We need the ears that hold the upper end of a brush-lifting actuator under a sweeper's steel deck. They work in pairs, two pairs to a machine, so 400 a year.

Take the deck's underside as the datum. The pivot axis lies 28 below it. The actuator's eye is 19 wide and turns on a shoulder screw, whose plain shank is 6 in diameter and 30 long; a nut seats at the end of the shank.

The actuator pulls or pushes with up to 750 N, at up to 36° from vertical in the plane of the ears. It swings a few degrees at each lift, a few times an hour. Road spray reaches everything here.

Each ear carries half of 750 N. I cut it from S235 plate by laser, ream the eye, weld it to the deck, plug the eye and powder coat it with the frame.

The shank fixes the thickness. A gap of 20 gives the 19 eye 0.5 on each side, and the 10 left of the shank's 30 makes two ears of 5. Bearing pressure in the eye is 375 / (6 × 5) = 12.5 MPa.

The slanting pull bends the ear at its foot: 220 N × 28 mm on a section 30 × 5 gives about 8 MPa. The foot is 30 wide, mostly for a good weld, and the ear tapers to 20 at its rounded end. Nearly 7 mm of metal stays beyond the eye.

The eye is 6.2, so the 6 mm shank turns freely. That is why the eye is plugged: a coat of 0.08 on its wall would leave only 6.04. The bare eye gets grease when the screw goes in. The outline is symmetrical, so an ear can't be welded on the wrong way round.

The model, in FreeCAD:

```python
"""Lug, drawn upside down: the eye's axis runs through the origin, and the foot, which is welded to the deck's underside, is at z = -28."""

import FreeCAD as App
import Part
from FreeCAD import Vector

PLATE = 5
EYE_D = 6.2
DECK_LUG_H = 28

high = DECK_LUG_H

corners = [(15, -high), (10, 10), (-10, 10), (-15, -high)]
points = [Vector(-PLATE / 2, y, z) for y, z in corners]
plate = Part.Face(Part.makePolygon(points + points[:1])).extrude(Vector(PLATE, 0, 0))

# the two top corners, along the plate's thickness
top_corners = [e for e in plate.Edges
               if abs(e.CenterOfMass.x) < 0.01 and abs(e.CenterOfMass.z - 10) < 0.01]
plate = plate.makeFillet(9, top_corners)

eye = Part.makeCylinder(EYE_D / 2, PLATE + 2, Vector(-PLATE / 2 - 1, 0, 0), Vector(1, 0, 0))

result = plate.cut(eye)
Part.show(result)
```
